This lens covers the red navigation light in the nose of a drone's left wing tip. Take x outboard, y aft and z up from the wing's underside.

- Its outside continues the tip, faired through x/z/roll°/leading y/trailing y/share s: 2560/0/0/92/645/1; 2612/6/14/102/639/.88; 2660/26/32/132/638/.72; 2702/60/48/190/648/.56; 2732/104/62/295/665/.44.
- Section, with chord c and fraction u aft: top (24(1-u)+0.246c√u(1-u))s+3u; bottom 24s(1-√(5u))² to u=0.2, then flat.
- It ends against a wall through x/y 2563/136, 2625/152, 2672/212 and 2790/212, and inboard against a face at x 2563 that runs forward from the first of these points.
- On that wall, centred 26 mm from its inner end and at z 30, stands a lamp board, 34 long, 16 high and 1.6 thick, with lamps facing forward. Its lead, 3 mm thick, comes through the wall 24 mm outboard of the board's centre.
- The light must show its true colour. Replaceable; rain and sun; 20 a year.

The lamps themselves are red, so the lens only has to be clear. It has a doubly curved outside and a hollow inside, and only 20 are needed a year, so it is cured from clear resin, which needs no mould. Bare, such resin yellows and turns brittle in the sun, so before it is fitted I have the outside sanded smooth and sprayed with a clear lacquer that blocks ultraviolet light. The faces toward the winglet are masked for the spraying, as a coat of about 0.05 mm would nearly fill the 0.06 mm that the silicone has at the inner end.

A solid lens would be heavy right at the wing tip and would bend the light. I hollow it and leave walls of about 2.2 mm, which toward the outer end grow to about 3 mm above and below but thin to about 1.7 mm along the swept leading edge, and a back wall of about 4 mm as a broad face for the sealant.

The lamp board needs room in that back wall. An opening 44 mm long and 18 mm high gives it 1 mm above and below and at one end, and 9 mm at the other for its lead. It breaks through into the hollow, so the light meets only the outer wall.

Along the winglet's edge the lens stands back by about 0.12 mm, and by half of that at its inner end. That gap takes a thin line of silicone, which can be cut to change the lens.

The part in build123d (millimetres):

```python
"""Tip lens left."""

import math
from bisect import bisect
from functools import cache
from build123d import *

NOSE_H = 24
EDGE_T = 3
CAMBER = 0.246
TIP_X = 2560
TIP_LE = 92
TIP_CHORD = 553
WINGLET = [  # x and z of the underside, roll, leading and trailing edge, share of the wing's thickness
    (TIP_X, 0, 0, TIP_LE, TIP_LE + TIP_CHORD, 1), (2612, 6, 14, 102, 639, 0.88), (2660, 26, 32, 132, 638, 0.72), (2702, 60, 48, 190, 648, 0.56),
    (2732, 104, 62, 295, 665, 0.44), (2750, 146, 70, 440, 680, 0.36), (2757, 171, 74, 625, 687, 0.3)]
LENS_EDGE = [(2563, 136), (2625, 152), (2672, 212), (2790, 212)]
LAMP_BOARD = (34, 16)
Y = Vector(0, 1, 0)
Z = Vector(0, 0, 1)


def sin(degrees):
    return math.sin(math.radians(degrees))


def cos(degrees):
    return math.cos(math.radians(degrees))


def steps(a, b, n):
    return [a + (b - a) * k / n for k in range(n + 1)]


def at(origin, z=Z, x=None):
    return Location(Plane(Vector(origin), x_dir=x, z_dir=Vector(z)))


def handed(part, side, about=Plane.YZ):
    return part if side > 0 else mirror(part, about)


def box(x0, x1, y0, y1, z0, z1):
    return Solid.make_box(x1 - x0, y1 - y0, z1 - z0, Plane((x0, y0, z0)))


def prism(points, z0, z1):
    return Solid.extrude(Face(Wire.make_polygon([(x, y, z0) for x, y in points])), (0, 0, z1 - z0))


def cut(*shapes):
    add(list(shapes), mode=Mode.SUBTRACT)


def keep(shape):
    add(shape, mode=Mode.INTERSECT)


def common(a, b):
    return Compound(a.intersect(b).solids())


def smooth(knots, rows):
    """A natural cubic spline through rows of sizes."""
    h = [b - a for a, b in zip(knots, knots[1:])]
    bends = []
    for col in zip(*rows):
        c, d = [0], [0]
        for k in range(1, len(h)):
            pivot = 2 * (h[k - 1] + h[k]) - h[k - 1] * c[-1]
            c.append(h[k] / pivot)
            d.append((6 * ((col[k + 1] - col[k]) / h[k] - (col[k] - col[k - 1]) / h[k - 1]) - h[k - 1] * d[-1]) / pivot)
        m = [0]
        for ck, dk in zip(c[::-1], d[::-1]):
            m.insert(0, dk - ck * m[0])
        bends.append((col, m))

    def row(u):
        k = min(max(bisect(knots, u) - 1, 0), len(h) - 1)
        b = (u - knots[k]) / h[k]
        return [(1 - b) * v[k] + b * v[k + 1] + (((1 - b) ** 3 - 1 + b) * m[k] + (b ** 3 - b) * m[k + 1]) * h[k] ** 2 / 6 for v, m in bends]
    return row


def spline(points):
    return Edge.make_spline([Vector(p) for p in points], parameters=list(range(len(points))))


def outline(*runs):
    """A closed wire of runs of points (a spline each, or a line), with straight edges across the gaps between them."""
    runs, edges = [[Vector(p) for p in run] for run in runs], []
    for run, after in zip(runs, runs[1:] + runs[:1]):
        if len(run) > 1:
            edges.append(spline(run) if len(run) > 2 else Edge.make_line(*run))
        if (after[0] - run[-1]).length > 1e-5:
            edges.append(Edge.make_line(run[-1], after[0]))
    return Wire(edges)


def inside_of(curve, ts, inset):
    """Points of a plane curve, moved to its right by inset."""
    points = []
    for t in ts:
        (x, y), (xa, ya), (xb, yb) = curve(t), curve(t - 1e-5), curve(t + 1e-5)
        run = math.hypot(xb - xa, yb - ya)
        points.append((x + inset * (yb - ya) / run, y - inset * (xb - xa) / run))
    return points


def wing_runs(le, chord, inset=0, end=1.0, share=1):
    """The section's upper run, and the nose and flat of its lower run, each from the leading edge aft."""
    upper = inside_of(lambda t: (le + chord * t * t, (NOSE_H * (1 - t * t) + CAMBER * chord * t * (1 - t * t)) * share + EDGE_T * t * t), steps(0, math.sqrt(end), 20), inset)
    nose = inside_of(lambda t: (le + 0.2 * chord * t * t, NOSE_H * share * (1 - t) ** 2), steps(0, 1, 16), -inset)
    return upper, nose, [nose[-1], (upper[-1][0], inset)]


def wing_wire(runs, plane=Plane.XY):
    upper, nose, flat = ([plane.from_local_coords(p) for p in run] for run in runs)
    return outline(upper, flat[::-1], nose[::-1])


winglet_row = smooth(range(len(WINGLET)), WINGLET)


@cache
def winglet_body(inset=0):
    wires = []
    for k in steps(0, 6, 24) if not inset else steps(0, 4, 16):
        x, z, roll, le, te, share = winglet_row(k)
        plane = Plane((x + 2.5 * (inset > 0 and k == 0), 0, z), x_dir=Y, z_dir=(cos(roll), 0, sin(roll)))
        wires.append(wing_wire(wing_runs(le, te - le, inset * (1 + 0.15 * k), 0.92 if inset else 1, share), plane))
    return Solid.make_loft(wires)


def lens_room(grow=0):
    edge = [(x - grow * 0.5, y + grow) for x, y in LENS_EDGE]
    return prism([(edge[0][0], 40), *edge, (edge[-1][0], 40)], -20, 220)


LAMP_WAY = (Vector(LENS_EDGE[1]) - Vector(LENS_EDGE[0])).normalized()
LAMP = at(Vector(LENS_EDGE[0]) + LAMP_WAY * 26 + Z * 30, LAMP_WAY.cross(Z), LAMP_WAY)
side = 1

with BuildPart() as lens:
    add(winglet_body())  # this outside is sanded smooth and sprayed with a clear lacquer that blocks ultraviolet light
    keep(lens_room(-0.12))
    cut(common(winglet_body(2.2), lens_room(-4)))
    cut(LAMP * box(-LAMP_BOARD[0] / 2 - 1, LAMP_BOARD[0] / 2 + 9, -LAMP_BOARD[1] / 2 - 1, LAMP_BOARD[1] / 2 + 1, -1, 8))  # the lamps look through its back wall

result = handed(lens.part, side)
```
